- Shaft of a 6,000 rpm servo motor: 14 N m peak, 450 N belt pull at its tip. 1,500 a year.
- Datum: the motor's mounting face, plus rearward.
- Customer's hub: 19 j6 from −40, 6 mm key, M6 draw bolt. A hub drawn home must clear a pilot that ends at −3.
- Lip seal for a 20 mm shaft, 2.5 to 9.5.
- Bearing 6204 (bore 20) from 15 to 29, held both ways. It goes on from the front.
- Rotor core and end plates: bore 24 H6, 75.5 to 199.5, shrunk or pressed on from the rear.
- Bearing 6203 (bore 17) from 227 to 239.
- Resolver rotor: bore 12.7, 245 to 270, clamped endwise.
- The rear cover's inner face is at 286.9.

Everything slides on from one end or the other, so the diameters fall both ways from a 28 mm collar: 20 and 19 to the front, 24.045, 22, 17, 16, 12.69 and 12 to the rear. It is turned from 28 mm bar in C45. The steel can be hardened under the seal lip, and all fits are ground between centres.

The 20 mm step ends at −4.5, 1.5 mm ahead of the pilot, because its lead-in leaves only 0.2 mm of flat shoulder. A hub with a 1 mm chamfer in its bore slides 0.8 mm over that and stops at −3.7, 0.7 mm clear of the pilot. With the step at −3.5 it would stop at −2.7, and one wide enough to meet the pilot would hit it. The keyway, which runs out at −6.4, stays clear of the step. The front bearing sits between the collar at 29 and a circlip in a 19 mm groove. That groove is the weakest section: 450 × 55.1 / 673 = 37 MPa before the notch effect, well within C45.

The core seat has 0.023 to 0.045 mm of interference and needs no key. An M12 × 1 thread clamps the resolver against the shoulder at 245, with a relief so that the nut bears on the rotor. The keyway is open at the tip, 30.7 mm long at full width, with its floor 15.45 mm from the far side.

CAD program (OpenSCAD, mm):

```openscad
// Shaft.

$fn = 96;
eps = 0.01;

SHAFT_TIP = -40.1;
HUB_SHOULDER = -4.5; // stops a hub short of the pilot, even one whose 1 mm chamfer slides 0.8 over the lead-in
PITCH = 1.0; // M6
DRILL_PAST = 3; // pitches of drilled hole under a blind thread
STACK_FROM = 80.5;
SHEET_T = 0.5;
SHEETS = 228;
STACK_L = SHEETS * SHEET_T;
STACK_TO = STACK_FROM + STACK_L;
CORE_BORE = 24;
CORE_FIT = 0.045;
PLATE_T = 5;
FRONT_BEARING = [20, 47, 14, 28.6];
REAR_BEARING = [17, 40, 12, 24.4];
JOURNAL_FIT = 0.006; // the middle of k5
FRONT_BEARING_AT = 15;
REAR_BEARING_AT = 227;
FRONT_SHOULDER = FRONT_BEARING_AT + FRONT_BEARING[2];
CLIP_GROOVE = [19, 1.3]; // DIN 471 20 x 1.2
RESOLVER_AT = 245;
RESOLVER_L = 25;
RESOLVER_BORE = 12.7;
SHAFT_D = 19;
KEY_W = 5.99;
KEY_L = 30.7;
KEY_FLOOR = 15.45 - SHAFT_D / 2;
END_THREAD = 16.5;
END_SINK = 7.5;
COLLAR_D = 28;
NECK_D = 22;
SPACER_D = 16;
NUT_THREAD = [12, 1];
NUT_RELIEF = [10.4, 2];
SHAFT_END = 278;
REAR_CENTRE = 4; // for turning and grinding
CORE_SEAT = [STACK_FROM - PLATE_T, STACK_TO + PLATE_T + 1];

// [diameter, from z, to z]
SHAFT_STEPS = [
    [SHAFT_D, SHAFT_TIP, HUB_SHOULDER],
    [FRONT_BEARING[0] + JOURNAL_FIT, HUB_SHOULDER, FRONT_SHOULDER],
    [COLLAR_D, FRONT_SHOULDER, CORE_SEAT[0]],
    [CORE_BORE + CORE_FIT, CORE_SEAT[0], CORE_SEAT[1]],
    [NECK_D, CORE_SEAT[1], REAR_BEARING_AT],
    [REAR_BEARING[0] + JOURNAL_FIT, REAR_BEARING_AT, REAR_BEARING_AT + REAR_BEARING[2]],
    [SPACER_D, REAR_BEARING_AT + REAR_BEARING[2], RESOLVER_AT],
    [RESOLVER_BORE - 0.01, RESOLVER_AT, RESOLVER_AT + RESOLVER_L - 1],
    [NUT_THREAD[0], RESOLVER_AT + RESOLVER_L - 1, SHAFT_END],
];

// A lead-in's [depth, length]: chamfers on the free ends, slim tapers on the seats.
function lead(d) = d == SHAFT_D || d == NUT_THREAD[0] ? [0.8, 0.8] : [0.3, 1];

// The outline of one step, with its lead-in towards the drive end or the rear.
function drive_step(s) = let (r = s[0] / 2, l = lead(s[0]))
    [[r - l[0], s[1]], [r, s[1] + l[1]], [r, s[2]]];
function rear_step(s) = let (r = s[0] / 2, l = lead(s[0]))
    [[r, s[1]], [r, s[2] - l[1]], [r - l[0], s[2]]];

// The half section of a groove from z0 to z1, down to the diameter bore.
module groove(bore, z0, z1) {
    translate([bore / 2, z0])
        square([(COLLAR_D - bore) / 2, z1 - z0]);
}

// A blind tapped hole from z = 0 downward, with the drill's run-on and point.
module tapped(size, pitch, depth) {
    core = (size - pitch) / 2;
    drilled = depth + DRILL_PAST * pitch;
    rotate_extrude()
        polygon([
            [0, eps], [size / 2, eps], [size / 2, -depth], [core, -depth],
            [core, -drilled], [0, -drilled - 0.6 * core]
        ]);
}

// A 60 degree centre from z = 0 downward.
module centre(d) {
    rotate_extrude()
        polygon([[0, eps], [d / 2, eps], [d / 2, 0], [0, -d / 2 / tan(30)]]);
}

module turned_shaft() {
    rotate_extrude()
        difference() {
            polygon([
                [0, SHAFT_TIP],
                for (k = [0:1]) each drive_step(SHAFT_STEPS[k]),
                [COLLAR_D / 2, SHAFT_STEPS[2][1]],
                [COLLAR_D / 2, SHAFT_STEPS[2][2]],
                for (k = [3:8]) each rear_step(SHAFT_STEPS[k]),
                [0, SHAFT_END]
            ]);
            groove(CLIP_GROOVE[0], FRONT_BEARING_AT - CLIP_GROOVE[1], FRONT_BEARING_AT);
            groove(NUT_RELIEF[0], SHAFT_STEPS[8][1], SHAFT_STEPS[8][1] + NUT_RELIEF[1]);
        }
}

// The keyway, open at the drive end and round at the other.
module keyway() {
    translate([0, KEY_FLOOR + SHAFT_D / 2, SHAFT_TIP])
        rotate([90, 0, 0])
            linear_extrude(SHAFT_D / 2)
                hull()
                    for (z = [-KEY_W, KEY_L])
                        translate([0, z])
                            circle(d = KEY_W);
}

difference() {
    turned_shaft();
    translate([0, 0, SHAFT_TIP])
        rotate([180, 0, 0]) {
            tapped(6, PITCH, END_THREAD);
            centre(END_SINK);
        }
    translate([0, 0, SHAFT_END])
        centre(REAR_CENTRE);
    keyway();
}
```
